The lumbar box of a worn gait trainer holds battery and electronics. This piece is its rear cover; 120 are needed a year. Datum: middle of the seam with the base, level with the two frame tubes; x right, y up, z rearward.

- Base rim: 254 wide at the top, 210 at the bottom, from y -66 to 86. Six M3 screws come from the base at (±111, 69), (±90, -53), (±30, 78).
- One tube, 25 high and 14 deep, leaves each side at y 0, z 18. The cover must come off rearward with the tubes in place.
- A grille strip, 88 x 18 x 6, is glued into each side, centred at y 16; a speaker sits behind the right one.
- Charging socket, 10.2 high, 5.2 deep and 12 long, in the right side at y -22, z 6.
- A trim frame, 190 wide and about 110 high, is glued on the rear and holds a removable panel.
- Contents reach z 35.
- Indoor use, knocks from chair backs, no mould budget.

Nothing loads this cover but knocks, so its shape follows what passes through it. At 120 a year without a mould, it is printed in PA12 powder and painted, which allows undercut pockets and curved walls 2 mm thick.

Each tube gets a notch 26 high that runs open to the seam. The cover therefore lifts straight off rearward, with 0.5 mm of room round the tube.

Six 8 mm posts stand behind the screw positions and run on to the shell's inner wall. Each takes an M3 brass insert, because a screw cut straight into nylon would wear with every opening.

The grille strips lie in pockets that sink about 2 mm into the sides at most, with floors 6.1 below the strips' outer faces; the strips therefore stand about 4 mm or more proud. A window, 14 x 80, is cut through each pocket's floor, and on the right it lets the speaker be heard. The charging socket has its own sleeve, with 0.1 mm all round for adhesive. At the brief's z 6, the right strip's pocket would break into the socket's hole by 0.3 mm near y -18. Socket, sleeve and hole therefore sit 1.5 mm nearer the seam, at z 4.5, which leaves a wall of 1.2 mm between pocket and hole; the sleeve still ends 0.6 mm short of the seam. Since the brief gives z 6, the lead engineer is asked to confirm the socket's new place.

The rear is crowned and ends in a ledge 10 mm wide, on which the trim frame is glued.

CAD program (build123d, mm):

```python
"""Box shell."""

from functools import cache
from math import acos, cos, radians, sin, tan
from build123d import *

SIDES = {"right": 1, "left": -1}
WALL = 2
GLUE = 0.1
CLEAR = {2: 2.2, 2.2: 2.4, 3: 3.4, 4: 4.5, 5: 5.5}           # clearance holes
INSERT_D = 4
INSERT_L = 4
POST_D = 8
BOX_CROWN = (420, 1200, 0.055, 7)                    # radius across, radius upright, lean, height of its centre
BOX_ROWS = [                                         # outline, depth, share of the crown, slope of the wall
    ((127, 105, -66, 86, 22, 1, 0), 0, 0, 5),
    ((124, 103, -66, 86, 22, 1, 0), 17, 0.2, 12),
    ((118, 99, -65, 85, 22, 2, 0), 33, 0.5, 25),
    ((108, 93, -60, 78, 20, 3, 0), 45, 0.85, 45),
    ((95, 84, -49, 59, 17, 4, 0), 49, 1, 70)]
BOX_FRAME_W = 11
BOX_SCREWS = [(s * x, y) for x, y in ((111, 69), (90, -53), (30, 78)) for s in (1, -1)]
STRIP_W, STRIP_L, STRIP_MID, STRIP_T = 18, 88, 16, 6
STRIP_X, STRIP_DEPTH, STRIP_SWEEP, STRIP_LEAN = 114.5, 20, 20, 7.5   # outer face at the tube, its angles in plan and upright
TUBE_ROOM = 0.5
SOCKET_AT, SOCKET_W, SOCKET_H, SOCKET_L = (110.5, -22, 4.5), 5.2, 10.2, 12   # XT30 socket, clear of the right strip's pocket
TUBE_H = 25
TUBE_W = 14
TUBE_R = 6
TUBE_DEPTH = 18
HUMP_FROM, HUMP_RUN = -13, 6


def boss(d, z0, z1, spots=((0, 0),), plane=Plane.XY, mode=Mode.ADD):
    """Round bosses from z0 to z1 on the piece in hand."""
    with Locations(*[plane * Pos(x, y, (z0 + z1) / 2) for x, y in spots]):
        Cylinder(d / 2, abs(z1 - z0), mode=mode)


def bore(d, z0, z1, spots=((0, 0),), plane=Plane.XY):
    boss(d, z0, z1, spots, plane, Mode.SUBTRACT)


def rounded(*corners):
    """A flat face through corners (x, y) or (x, y, radius)."""
    points, edges, ends = [Vector(*c[:2]) for c in corners], [], []
    for k, (p, c) in enumerate(zip(points, corners)):
        a, b = (points[k - 1] - p).normalized(), (points[(k + 1) % len(points)] - p).normalized()
        r, half = (c[2] if len(c) > 2 else 0), acos(max(-1, min(1, a.dot(b)))) / 2
        ends.append((p + a * (r / tan(half)), p + (a + b).normalized() * (r / sin(half) - r), p + b * (r / tan(half))) if r else (p, None, p))
    for k, (a, m, b) in enumerate(ends):
        if (a - ends[k - 1][2]).length > 1e-6:
            edges.append(Edge.make_line(ends[k - 1][2], a))
        if m is not None:
            edges.append(Edge.make_three_point_arc(a, m, b))
    face = Face(Wire(edges))
    return face if face.normal_at().Z > 0 else -face


def prism(face, z0, z1, plane=Plane.XY):
    return Solid.extrude(plane * Pos(0, 0, z0) * face, plane.z_dir * (z1 - z0))


def oblong(w, h, r, x=0, y=0):
    return rounded(*[(x + a * w / 2, y + b * h / 2, r) for a, b in ((-1, -1), (1, -1), (1, 1), (-1, 1))])


def crown_at(crown, x, y):
    across, upright, lean, middle = crown
    return lean * (y - middle) - x * x / (2 * across) - (y - middle) ** 2 / (2 * upright)


def inset(outline, by, hump=None):
    top, bottom, low, high, corner, arch, own = outline
    return (top - by, bottom - by, low + by, high - by, max(corner - 0.8 * by, 3), arch, own if hump is None else hump)


def loop(outline, depth, crown=None, share=1, shift=0):
    """A rounded trapezium at a depth, bowed to a crown; with a hump, which this cover lacks, its upper edge steps up toward +X."""
    top, bottom, low, high, corner, arch, hump = outline
    corners = [(-bottom, low, corner), (bottom, low, corner), (top + (top - bottom) * hump / (high - low), high + hump, corner + hump / 2)]
    if hump:
        corners += [(HUMP_FROM + shift + HUMP_RUN / 3, high + hump, 2), (HUMP_FROM + shift - HUMP_RUN / 3, high, 1.5)]
    corners += [(-top, high, corner)]
    points, runs = [Vector(*c[:2]) for c in corners], []
    for k, (p, c) in enumerate(zip(points, corners)):
        a, b = [p + (q - p).normalized() * c[2] for q in (points[k - 1], points[(k + 1) % len(points)])]
        controls = (a, a + (p - a) * 0.56, b + (p - b) * 0.56, b)
        runs.append([sum((q * w for q, w in zip(controls, ((1 - t) ** 3, 3 * t * (1 - t) ** 2, 3 * t * t * (1 - t), t ** 3))), Vector()) for t in (0, 0.25, 0.5, 0.75, 1)])
    edges = []
    for k, run in enumerate(runs):
        for flat in ([runs[k - 1][-1] + (run[0] - runs[k - 1][-1]) * (i / 4) for i in range(5)], run):
            bowed = [(p.X, p.Y + arch * (1 - (p.X / top) ** 2) * (p.Y - low) / (high - low)) for p in flat]
            edges.append(Edge.make_spline([Vector(x, y, depth + (share * crown_at(crown, x, y) if crown else 0)) for x, y in bowed], parameters=[0, 1, 2, 3, 4]))
    return Wire(edges)


def skin(*bands):
    """A solid whose faces are lofts through lists of loops, and flat ends where a list has one loop."""
    faces = [f for b in bands for f in (Shell.make_loft(b, ruled=len(b) == 2).faces() if len(b) > 1 else [Face(b[0])])]
    return Solid(Shell(faces))


def wall_loops(rows, crown, wall):
    """The loops of a shell's outer face (wall 0) or of a face that far inside it."""
    return [loop(inset(o, wall * cos(radians(slope))), depth - wall * sin(radians(slope)), crown, share, wall) for o, depth, share, slope in rows]


def open_shell(rows, crown, frame_w):
    """A crowned shell with a ledge round its open face, and the room inside it up to the middle of its wall."""
    outer, middle, inner = [wall_loops(rows, crown, w) for w in (0, WALL / 2, WALL)]
    face, depth = rows[-1][:2]
    mouth = [loop(inset(face, frame_w - 1, face[6] and 0.1), depth - w, crown) for w in (0, WALL / 2, WALL)]
    middle[0], inner[0] = [loop(inset(rows[0][0], w), rows[0][1], shift=w) for w in (WALL / 2, WALL)]
    lid = loop(inset(face, frame_w - 1, face[6] and 0.1), depth + 20)
    shell = skin(outer, [outer[-1], mouth[0]], [mouth[0], mouth[2]], [mouth[2], inner[-1]], inner, [inner[0], outer[0]])
    return shell, skin([middle[0]], middle, [middle[-1], mouth[1]], [mouth[1], lid], [lid])


def strip_plane(side):
    """The outer face of a side strip: X across it, Y up along it, Z out of the box."""
    out = Vector(side * cos(radians(STRIP_SWEEP)), -tan(radians(STRIP_LEAN)), sin(radians(STRIP_SWEEP))).normalized()
    return Plane(origin=(side * STRIP_X, 0, STRIP_DEPTH), x_dir=Vector(0, 1, 0).cross(out), z_dir=out)


def tube_way(opened=0):
    """The room round both tubes; opened: how far it runs on toward the wearer."""
    section = oblong(TUBE_H + 2 * TUBE_ROOM, TUBE_W + 2 * TUBE_ROOM + opened, TUBE_R + TUBE_ROOM, 0, -opened / 2)
    return prism(section, -150, 150, Plane.YZ.shift_origin((0, 0, TUBE_DEPTH)))


@cache
def box_skin():
    return open_shell(BOX_ROWS, BOX_CROWN, BOX_FRAME_W)


@cache
def make_box_shell():
    """It lifts off rearward with the tubes in place."""
    shell, room = box_skin()
    socket = Plane.YZ.shift_origin((0, *SOCKET_AT[1:]))
    with BuildPart() as inside:
        boss(POST_D, 0, 60, BOX_SCREWS)
        for side in SIDES.values():
            add(prism(oblong(STRIP_W + 4, STRIP_L + 4, STRIP_W / 2 + 2, 0, STRIP_MID), -STRIP_T - 1.5, 3, strip_plane(side)))
        add(prism(oblong(SOCKET_H + 4, SOCKET_W + 2.6, 1), SOCKET_AT[0] - SOCKET_L + 3, SOCKET_AT[0] + 5, socket))
        add(room, mode=Mode.INTERSECT)
    with BuildPart() as p:
        add(shell)
        add(inside.part)
        bore(INSERT_D, 0, INSERT_L, BOX_SCREWS)
        bore(CLEAR[3], 0, 2 * INSERT_L, BOX_SCREWS)
        for side in SIDES.values():
            add(prism(oblong(STRIP_W + 0.4, STRIP_L + 0.4, STRIP_W / 2 + 0.2, 0, STRIP_MID), -STRIP_T - GLUE, 5, strip_plane(side)), mode=Mode.SUBTRACT)
            add(prism(oblong(STRIP_W - 4, STRIP_L - 8, STRIP_W / 2 - 2, 0, STRIP_MID), -10, 0, strip_plane(side)), mode=Mode.SUBTRACT)
        add(tube_way(2 * TUBE_DEPTH), mode=Mode.SUBTRACT)
        add(prism(oblong(SOCKET_H + 2 * GLUE, SOCKET_W + 2 * GLUE, 1), SOCKET_AT[0] - SOCKET_L, SOCKET_AT[0] + 5, socket), mode=Mode.SUBTRACT)
    return p.part


result = make_box_shell()
```
